The front of a driverless street machine wears a glossy dark band that frames its display. Heights are from the ground, the rest from the centre line and the foremost point of the painted mask behind.

- Lie closely on the mask. In plan the mask bows with a 3,000 radius, turns round 118 mm corners and reaches a half width of 542 at 192 mm back. Its sides open 3° rearward. Above 800 it leans back 7° and its corners tighten, to about 80 mm at 1,110.
- Cover the mask from about 800 to 1,110, and stop short of the side doors, which start 192 mm back.
- Clear a display glass of 340 × 167 centred at 947.
- Carry a lamp strip 9 high at 1,090, whose 8 mm plug passes through 200 mm to the left.
- Meet dark inserts on the doors that stand 3 mm proud of the paint.
- Sun, rain and knocks from hirers; 150 a year.

Polycarbonate suits a panel that gets knocked, and it can be tinted right through, so a scratch doesn't show another colour. Plain polycarbonate goes dull and brittle in the sun, though, so the sheet must be a grade with a UV-protected face, and that face goes outward. At 150 a year I form it from sheet over a tool with the shape of the mask's outside. The sides' 3° let it come off that tool.

It is 3 mm thick, level with the door inserts, and is bonded to the mask, which gives it its stiffness. It runs from 802 to 1,110 high and ends 4 mm before the doors.

The router cuts a display window of 342 × 170 with 5 mm corners. That leaves 1 mm at each side of the glass and about 2 above and below. An 8.5 hole passes the lamp's plug.

The model, in FreeCAD:

```python
"""Fascia. x: the machine's left, y: rearward, z: up from the ground; y = 0 lies 222 behind the mask's foremost point."""

import math
import FreeCAD as App
import Part
from FreeCAD import Vector

SKIN, EDGE = 3, 12  # wall of the formed panels, radius of their creases
HALF_W, NOSE_Y, BOW_R, CORNER_R = 542, -222, 3000, 118
MASK_DRAFT = 3  # draft of the front mask's sides
SEAM_Y = -30
GAP = 2
BAND_Z0 = 800
BAND_Z1 = 1110
SHOULDER_Z = 1128
FACE_LEAN = 7
SHOULDER_LEAN = 16
KEEL_Y = 440
SCREEN_Z, SCREEN_SIZE = 947, (342, 170)
STRIP_Z = 1090
STRIP_FEED = (200, -165)
FAR = 2000


def tand(angle):
    return math.tan(math.radians(angle))


def polar(radius, angle):
    return Vector(radius * math.cos(math.radians(angle)), radius * math.sin(math.radians(angle)), 0)


def flip(p):
    return Vector(-p.x, p.y, p.z)


def room(x=(-FAR, FAR), y=(-FAR, FAR), z=(-FAR, FAR)):
    return Part.makeBox(x[1] - x[0], y[1] - y[0], z[1] - z[0], Vector(x[0], y[0], z[0]))


def plan(z, nose, half, corner, rear, draft=0):
    """The body seen from above: a bowed front, round corners, and the given point behind them."""
    bow, side = Vector(0, nose + BOW_R, z), polar(1, -draft)
    reach = (Vector(half, SEAM_Y, z) - bow).dot(side)
    out = polar(1, -math.degrees(math.acos((reach - corner) / (BOW_R - corner))) - draft)
    meet = bow + out * BOW_R
    cheek = meet + (side - out) * corner
    middle = meet - out * corner + (out + side).normalize() * corner
    back = Vector(rear[0], rear[1], z)
    return Part.Wire([
        Part.Arc(flip(meet), Vector(0, nose, z), meet).toShape(),
        Part.Arc(meet, middle, cheek).toShape(),
        Part.LineSegment(cheek, back).toShape(),
        Part.LineSegment(back, flip(back)).toShape(),
        Part.LineSegment(flip(back), flip(cheek)).toShape(),
        Part.Arc(flip(cheek), flip(middle), flip(meet)).toShape(),
    ])


def mask_form(inset=0):
    half, nose, corner, grown = HALF_W - inset, NOSE_Y + inset, CORNER_R - inset, EDGE - inset
    shoulder, lean = SHOULDER_Z + grown * tand(SHOULDER_LEAN / 2), (SHOULDER_Z - BAND_Z0) * tand(FACE_LEAN)
    rear = (half + (KEEL_Y - SEAM_Y) * tand(MASK_DRAFT), KEEL_Y)
    return Part.makeLoft([
        plan(BAND_Z0, nose, half, corner, rear, MASK_DRAFT),
        plan(shoulder, nose + lean, half, corner - lean, rear, MASK_DRAFT),
    ], True, True)


def screen_window():
    width, height = SCREEN_SIZE
    window = room(x=(-width / 2, width / 2), z=(SCREEN_Z - height / 2, SCREEN_Z + height / 2))
    return window.makeFillet(5, [e for e in window.Edges if e.BoundBox.YLength > FAR])


def strip_feed(d):
    return Part.makeCylinder(d / 2, 2 * FAR, Vector(STRIP_FEED[0], -FAR, STRIP_Z), Vector(0, 1, 0))


fascia = mask_form(-SKIN).cut(mask_form(0))
fascia = fascia.common(room(y=(-FAR, SEAM_Y - 2 * GAP), z=(BAND_Z0 + GAP, BAND_Z1)))
fascia = fascia.cut(screen_window())
fascia = fascia.cut(strip_feed(8.5))

result = fascia
Part.show(result)
```
